The fixed counter-face of a spring-applied holding brake: springs press a friction disc against it.

- Datum: shaft axis and the face towards the disc.
- Disc: rubs between 54 and 62.5 mm diameter, with 300 N and up to 3.5 Nm. Its turning boss, 37.5 mm across, passes through this part.
- Three spacers, 5.5 mm across, stand on the face at 34.5 mm radius, at 105°, 225° and 345°. An M3 countersunk screw goes through each from the other side.
- Four sleeved leads, 3 mm across, pass at 35 mm radius, at 15°, 45°, 75° and 135°, and must not be chafed.
- Housing bore: 81 mm. The next part lies 4 mm from the datum face, and nothing may touch it.
- Flatness matters, since the face helps to set an air gap.
- 5,000 a year.

A flat steel plate is enough. I blank it from DC01 in a compound die, grind both faces for flatness, then drill and countersink the three screw holes and take off their burrs, which would hold the spacers off the face and widen the air gap.

It is 2.8 mm thick. That takes the whole head of an M3 screw and leaves about 1.2 mm free in front. Between two screws the disc presses with 100 N over some 60 mm: 100 x 60 / 12 = 500 N mm. At a lead notch the plate is 12.3 mm wide, with a section modulus of 16 mm³, so the stress is about 31 MPa.

The bore is 39 mm, 0.75 mm clear of the boss all round. The outside, 78 mm, clears the housing by 1.5 mm. Four open notches, 6.4 mm wide, keep 1.7 mm from the sleeves, and their mouths are rounded at 2 mm. They end at 31.8 mm radius, just outside the rubbing face.

CAD program (FreeCAD, mm):

```python
"""End plate. z = 0 is the face away from the disc, where the screw heads sink in; the datum face is at z = 2.8, and rearward is towards the disc."""

import math
import FreeCAD as App
import Part
from FreeCAD import Vector

CLEARANCE = {3: 3.4, 4: 4.5}
SINK_D = 6.8  # for ISO 10642 M3
BRAKE_D = 78
BRAKE_CIRCLE_R = 34.5
SLEEVE_ANGLES = (105, 225, 345)
END_PLATE_T = 2.8
END_PLATE_BORE = 39
LEAD_R = 35
PHASE_LEAD_ANGLES = (15, 45, 75)
SWITCH_LEAD_ANGLE = 135
LEAD_ANGLES = (*PHASE_LEAD_ANGLES, SWITCH_LEAD_ANGLE)
LEAD_NOTCH_W = 6.4
LEAD_NOTCH_R = 2


def polar(radius, angle):
    return Vector(radius * math.cos(math.radians(angle)), radius * math.sin(math.radians(angle)), 0)


def on_brake_circle(angles):
    return [polar(BRAKE_CIRCLE_R, angle) for angle in angles]


def brake_outline(width):
    """The rim, with its notches for the leads and their rounded corners."""
    rim_r = BRAKE_D / 2
    half = width / 2
    # centre of a corner's rounding, for a notch along +x
    corner_y = half + LEAD_NOTCH_R
    corner_x = math.sqrt((rim_r - LEAD_NOTCH_R) ** 2 - corner_y ** 2)
    spread = math.degrees(math.atan2(corner_y, corner_x))
    # halfway between the rim's tangent point and the notch side's
    middle = polar(LEAD_NOTCH_R, (spread - 90) / 2)

    rim_low = polar(rim_r, -spread)
    middle_low = Vector(corner_x + middle.x, -corner_y - middle.y, 0)
    side_low = Vector(corner_x, -half, 0)
    end_low = Vector(LEAD_R, -half, 0)
    end_middle = Vector(LEAD_R - half, 0, 0)
    end_high = Vector(LEAD_R, half, 0)
    side_high = Vector(corner_x, half, 0)
    middle_high = Vector(corner_x + middle.x, corner_y + middle.y, 0)
    rim_high = polar(rim_r, spread)

    edges = []
    next_angles = (*LEAD_ANGLES[1:], LEAD_ANGLES[0] + 360)
    for angle, next_angle in zip(LEAD_ANGLES, next_angles):
        turn = App.Rotation(Vector(0, 0, 1), angle).multVec
        edges += [
            Part.Arc(turn(rim_low), turn(middle_low), turn(side_low)).toShape(),
            Part.LineSegment(turn(side_low), turn(end_low)).toShape(),
            Part.Arc(turn(end_low), turn(end_middle), turn(end_high)).toShape(),
            Part.LineSegment(turn(end_high), turn(side_high)).toShape(),
            Part.Arc(turn(side_high), turn(middle_high), turn(rim_high)).toShape(),
            Part.Arc(
                turn(rim_high),
                polar(rim_r, (angle + next_angle) / 2),
                polar(rim_r, next_angle - spread),
            ).toShape(),
        ]
    return Part.Wire(edges)


def brake_plate(bore):
    """The blank, with its bore and its notches for the leads."""
    blank = Part.Face(brake_outline(LEAD_NOTCH_W)).extrude(Vector(0, 0, END_PLATE_T))
    return blank.cut(Part.makeCylinder(bore / 2, END_PLATE_T))


plate = brake_plate(END_PLATE_BORE)
for place in on_brake_circle(SLEEVE_ANGLES):
    plate = plate.cut(Part.makeCylinder(CLEARANCE[3] / 2, END_PLATE_T, place))
    # 90 degree countersink
    plate = plate.cut(Part.makeCone(SINK_D / 2, 0, SINK_D / 2, place))

result = plate
Part.show(result)
```
